- One side of a wheel's hollow leg, on the side where the motor's cable enters.
- Datum: steering axis y = 0, outboard positive; ground z = 0.
- A 6.35 mm web, 153 mm wide, joins it along its front edge. The web's outer face rises at y = -88 from z = 242 to z = 476, slopes at 45° to y = -46, z = 518, then runs level to y = 68.
- The leg's top plate ends at z = 548. A flat cover closes the back at y = -142.
- The tyre reaches z = 500 and 52 mm each side of the axis.
- An M25 gland for a 16 mm cable, with a locknut 30 mm across flats, sits high in the leg, behind the web.
- At z = 476 the leg bends with about 0.96 kN m, shared by web and both cheeks.
- Mud and stones. 240 a year.

The web's path gives the front edge, and the cover gives the back, so the cheek is a 54 mm wide strip that turns outboard into an arm over the tyre. The arm's underside at 518 mm leaves 18 mm above the tread. Both corners of the sloping part have a 10 mm radius to follow the bent web.

With 3.42 mm cheeks and the 6.35 mm web, the section modulus at the foot of the slope is about 5.5 cm³, so 0.96 kN m gives 175 MPa. S355 carries that with a factor of two. The piece is laser-cut and welded in.

The gland's 25.3 mm hole is at y = -118, z = 502. There the slope has widened the cheek to about 80 mm, so the hole costs less strength than in the narrow shank. It also leaves 11 mm to the back edge, enough for the locknut's corners.

The model, in CadQuery:

```python
"""Gland cheek."""

import cadquery as cq

GAUGE_10 = 3.42
PLATE_6 = 6.35
PLATE_10 = 9.53
PANEL_PLAY = 0.3
LEG_TOP = 548
LEG_BACK = -142
LEG_FACE = -88
ARM_TIP = 68
LEG_GUSSET = 42
CHEEK_FOOT = 242
NOSE = (14.287, 6.35)
ARM_UNDER = LEG_TOP - PLATE_10 - NOSE[0] - PLATE_6
WEB_BEND = 10
GLAND_AT, GLAND_D = (-118, 502), 25


def make_leg_cheek():
    """x outboard, y up."""
    points = [(LEG_BACK, CHEEK_FOOT), (LEG_FACE, CHEEK_FOOT), (LEG_FACE, ARM_UNDER - LEG_GUSSET), (LEG_FACE + LEG_GUSSET, ARM_UNDER), (ARM_TIP, ARM_UNDER), (ARM_TIP, LEG_TOP), (LEG_BACK, LEG_TOP)]
    gusset_corners = cq.selectors.BoxSelector(
        (LEG_FACE - 1, ARM_UNDER - LEG_GUSSET - 1, -1),
        (LEG_FACE + LEG_GUSSET + 1, ARM_UNDER + 1, 1),
    )
    return (
        cq.Workplane("XY")
        .polyline(points)
        .close()
        .extrude(GAUGE_10 / 2, both=True)
        .edges("|Z")
        .edges(gusset_corners)
        .fillet(WEB_BEND)
    )


plain = make_leg_cheek()
result = (
    plain.faces(">Z")
    .workplane(origin=(0, 0, 0))
    .pushPoints([GLAND_AT])
    .hole(GLAND_D + PANEL_PLAY)
)
```
